This is the bottom of a robot's removable load module: the module's steel frame stands on it, and it sits on four cast supports. Datum: the module's centre, in mm.

- Supports: M8 threads at radius 258 and 282, on lines 56.5° to each side of the x axis, at both ends. Two opposite supports, at 56.5° and 236.5°, carry 8 mm dowels at radius 330. Their spacing may stray by 2 mm.
- A cable sleeve 38 across rises at the centre.
- On top: two 30 wide tubes along y at x = ±262.5, and two across at y = ±165.
- Outside: a 1.5 skin, 660 x 780 overall, fixed with M4 from below at (±315, ±200) and (±130, ±379). Beyond y = ±276 its x faces slope back by 8°; its outer radii are 200 at these bends and 28 at the corners.
- Keys must pass upward at (±22, ±322) and (±120, ±322).

Loads: 750 N down at a support and 360 N sideways when braking. 120 a year.

A flat 3 mm sheet of S235 can be welded to the tubes, which give it its stiffness, and the laser cuts the outline and every hole in one setting. The edge stays 4 inside the skin's outer face, so 2.5 mm are left for a weldment that is not quite true.

Location and clamping are kept apart. One dowel enters an 8.3 hole; the other enters a slot 13 long, which points at the centre and lets the dowels' distance vary by more than 2 mm each way. If one dowel takes all 360 N, it presses with 360 / (8 × 3) = 15 MPa. The eight M8 screws only clamp, through slots 11 wide and 13 long under washers. Round 11 mm holes would be too tight: they would give a screw 1.5 mm each way, 0.5 less than the supports may stray, so some screws might not find their threads. All eight slots lie parallel to the line through the two dowels: the sheet follows the dowel in the round hole, so at every support it shifts along that line. They give 2.5 mm that way, and the washers still bear on both sides.

The central hole is 42, which clears the sleeve by 2 all round. The eight M4 points take clinch nuts, since 3 mm is too thin for a thread. Eight 14 mm holes let the keys through.

CAD program (CadQuery, mm):

```python
"""Module floor. One dowel finds a hole and the other a slot, so the supports need not stand at an exact distance."""

import math
import cadquery as cq

CLINCH = {4: (5.4, 7.9, 2), 5: (6.4, 8.7, 2), 6: (8.7, 11, 4)}  # self-clinching nuts: hole, body, height
WIDE_HOLE = {6: 9, 8: 11}
LEG_ANGLE = 56.5
LEG_HEAD_SCREWS = (258, 282)
LEG_DOWEL = 330
DOWEL_HOLE = 8.3
DOWEL_SLOT = 13
SCREW_SLOT = 13  # as wide as WIDE_HOLE
LEG_ANGLES = (LEG_ANGLE, 180 - LEG_ANGLE, 180 + LEG_ANGLE, -LEG_ANGLE)
CONE_SPIGOT = 38
MODULE_X = 330
MODULE_Y = 390
SKIN_CORNER = 28
FACET_Y = 276
FACET_ANGLE = 8
FACET_BLEND = 200
CORNER_X = MODULE_X - (MODULE_Y - FACET_Y) * math.tan(math.radians(FACET_ANGLE))
LIP_SCREWS = [(-315, y) for y in (-200, 200)]
FASCIA_SCREWS = [(x, 11) for x in (-130, 130)]  # along, and in from the outer face
FLOOR_T = 3
FLOOR_INSET = 4
KEY_HOLE = 14
STOP_Y = 322
ROD_X = 120
ACTUATOR_HOLES = 44
SIDES = (-1, 1)


def polar(r, angle):
    return (r * math.cos(math.radians(angle)), r * math.sin(math.radians(angle)))


def corners(length, width):
    return [(a * length / 2, b * width / 2) for a in SIDES for b in SIDES]


def module_plan(inset):
    shift = inset / math.cos(math.radians(FACET_ANGLE)) - inset * math.tan(math.radians(FACET_ANGLE))
    blend = (MODULE_X - inset, FACET_Y - inset * math.tan(math.radians(FACET_ANGLE / 2)))
    half = [(CORNER_X - shift, inset - MODULE_Y), (blend[0], -blend[1]), blend, (CORNER_X - shift, MODULE_Y - inset)]
    return [*half, *[(-x, -y) for x, y in half]]


UNDER_STOPS = {4: corners(ACTUATOR_HOLES, 2 * STOP_Y), 6: corners(2 * ROD_X, 2 * STOP_Y)}  # where the keys pass
LEG_DOWELS = [polar(LEG_DOWEL, a) for a in LEG_ANGLES[::2]]
FLOOR_SCREWS = [(s * x, s * y) for s in (1, -1) for x, y in (*LIP_SCREWS, *((x, y - MODULE_Y) for x, y in FASCIA_SCREWS))]

floor = (
    cq.Workplane("XY")
    .polyline(module_plan(FLOOR_INSET))
    .close()
    .extrude(FLOOR_T)
    .edges("|Z")
    .filter(lambda e: abs(e.Center().y) > FACET_Y + 1)
    .fillet(SKIN_CORNER - FLOOR_INSET)
    .edges("|Z")
    .filter(lambda e: abs(e.Center().y) < FACET_Y + 1)
    .fillet(FACET_BLEND - FLOOR_INSET)
)
floor = floor.pushPoints([(0, 0)]).circle((CONE_SPIGOT + 4) / 2).cutBlind(FLOOR_T)

screws = [polar(r, a) for a in LEG_ANGLES for r in LEG_HEAD_SCREWS]  # their slots lie along the dowels' line
floor = floor.pushPoints(screws).slot2D(SCREW_SLOT, WIDE_HOLE[8], LEG_ANGLE).cutBlind(FLOOR_T)
floor = floor.pushPoints(LEG_DOWELS[:1]).circle(DOWEL_HOLE / 2).cutBlind(FLOOR_T)
floor = floor.pushPoints(LEG_DOWELS[1:]).slot2D(DOWEL_SLOT, DOWEL_HOLE, LEG_ANGLE).cutBlind(FLOOR_T)
floor = floor.pushPoints(FLOOR_SCREWS).circle(CLINCH[4][0] / 2).cutBlind(FLOOR_T)
floor = floor.pushPoints([*UNDER_STOPS[4], *UNDER_STOPS[6]]).circle(KEY_HOLE / 2).cutBlind(FLOOR_T)  # for the keys

result = floor
```
